The left eye of a life-size dinosaur head, 12 a year, seen from a few metres and left out in the weather. Datum is the eye's centre: x to the rear, y outward, z up.

A moving upper lid, made separately, turns about the x axis on two 3 x 12 mm pins, one at each corner of the eye; half of each pin belongs in the eye. The lid's inside is a sphere of 29 mm radius, with flat inner faces at x = ±26.3. Its front edge travels from 35° above the horizontal to 25° below, where the eye must look shut. When it is open, its rear edge stands 20° above the horizontal behind the eye.

The eye is held by a steel plate whose front face is at x = 50. That has M4 threads at y = -60 and -74, z = 4, for screws 8 mm long. There is no load but the lid's pull.

Eyeball, fixed lower lid and bracket can be one piece if it is printed, and a dozen a year would not pay for a mould. Resin gives the smooth surface that an eye needs. Left bare, though, it turns brittle in sunlight, and the lower lid would be as dark as the ball, so that the eye never looked shut. So all but the pin holes is coated with a clear lacquer that blocks UV, and the lower lid is then painted like the upper one, both before the moving lid is pinned on. The two coats together are at most 0.1 mm thick.

The ball has a 26 mm radius. A layer 2 mm thick over its lower half makes the lower lid, 1 mm inside the moving one. That layer ends on a plane that falls 25° outward, exactly where the upper lid stops, so the two edges lie in one plane. The 1 mm between them does not show from a few metres.

Both corners are flat at x = ±26, which leaves the lid 0.3 mm at each end, and at least 0.2 mm once the eye is coated. Each has a 3.1 mm hole, 6 mm deep, for half a pin, which is glued in.

A bracket 12 mm wide and 8 mm high leaves at the back. Its top stays just under 2 mm below the open lid's rear edge. It then turns rearward to a foot 4 mm thick with two 4.5 mm holes, so 4 mm of each screw reaches the plate's thread.

CAD program (CadQuery, mm):

```python
"""Left eye: the right one mirrored, so outward is -y here, where the brief has +y; x and z are the same."""

import math

import cadquery as cq

LID_RANGE = 60
EYE_R = 28
LID_OPEN = 35
EYE_FLAT = 26
LID_HUB_D = 12
LID_HUB_END = 32
LID_PIN = (3, 12)
EYE_BRACKET = (12, 8)
EYE_BRACKET_Y = -46
EYE_FOOT = (4, 40, 16)
EYE_SCREW_YS = (-60, -74)
EYE_PLATE_X = 50
LOWER_LID_T = 2  # the fixed lower lid is part of the eye; the upper one stops level with its edge, 1 mm further out
METRIC = {3: (5.5, 2, 1.8, 3.4, 0.5), 4: (7, 2.8, 2.2, 4.5, 0.7), 5: (8, 3.5, 2.7, 5.5, 0.8), 6: (10, 4, 3.2, 6.6, 1), 8: (13, 5.3, 4, 9, 1.25), 10: (16, 6.4, 5, 11, 1.5), 12: (18, 7.5, 6, 13.5, 1.75),
          14: (21, 8.8, 7, 15.5, 2), 16: (24, 10, 8, 17.5, 2), 20: (30, 12.5, 10, 22, 2.5)}
SCREWS = {"Lid motor screw": (4, 8), "Eye screw": (4, 8), "Box lid screw": (4, 16), "Board screw": (3, 8)}  # ISO 7045


def both(span):
    return [-span, span]


def eye():
    """The right eye, which looks along y: a ball in its lower lid, which is the half that the upper lid leaves bare when it is shut, on a bracket that reaches back to the eye plate."""
    (wide, high), (thick, long, tall) = EYE_BRACKET, EYE_FOOT
    lower_lid = (
        cq.Workplane("XY")
        .sphere(EYE_R)
        .intersect(block((both(EYE_FLAT), both(1.5 * EYE_R), (-1.5 * EYE_R, 0))))
        .rotate((0, 0, 0), (1, 0, 0), LID_OPEN - LID_RANGE)
    )

    # The ball and its hubs, turned about x
    ball_r = EYE_R - LOWER_LID_T
    hub_r = LID_HUB_D / 2 - 1
    hub_x = math.sqrt(ball_r**2 - hub_r**2)
    ball = (
        cq.Workplane("XY")
        .moveTo(-EYE_FLAT, 0)
        .lineTo(-EYE_FLAT, hub_r)
        .lineTo(-hub_x, hub_r)
        .threePointArc((0, ball_r), (hub_x, hub_r))
        .lineTo(EYE_FLAT, hub_r)
        .lineTo(EYE_FLAT, 0)
        .close()
        .revolve(360, (0, 0, 0), (1, 0, 0))
    )

    part = (
        lower_lid.union(ball)
        .union(block((both(wide / 2), (EYE_BRACKET_Y, 0), (0, high))))
        .union(block(((-wide / 2, EYE_PLATE_X), (EYE_BRACKET_Y - wide / 2, EYE_BRACKET_Y + wide / 2), (0, high))))
        .union(block(((EYE_PLATE_X - thick, EYE_PLATE_X), (EYE_BRACKET_Y + wide / 2 - long, EYE_BRACKET_Y + wide / 2), ((high - tall) / 2, (high + tall) / 2))))
    )
    part = part.cut(
        cq.Workplane("YZ", origin=(EYE_PLATE_X, 0, high / 2))
        .pushPoints([(y, 0) for y in EYE_SCREW_YS])
        .circle(clear(SCREWS["Eye screw"][0]) / 2)
        .extrude(thick, both=True)
    )
    for x in both(LID_HUB_END):
        part = part.cut(cq.Workplane("YZ", origin=(x, 0, 0)).circle(LID_PIN[0] / 2 + 0.05).extrude(LID_PIN[1], both=True))
    return part


def clear(thread):
    return METRIC[thread][3]


def block(spans):
    """A box from its spans in x, y and z."""
    return (
        cq.Workplane("XY")
        .box(*(high - low for low, high in spans), centered=False)
        .translate(tuple(low for low, high in spans))
    )


right = eye()

# Printed in resin; clear UV-blocking lacquer on all but the pin holes, then the lower lid painted like the upper one; at most 0.1 mm in all, not drawn
result = right.mirror("XZ")
```
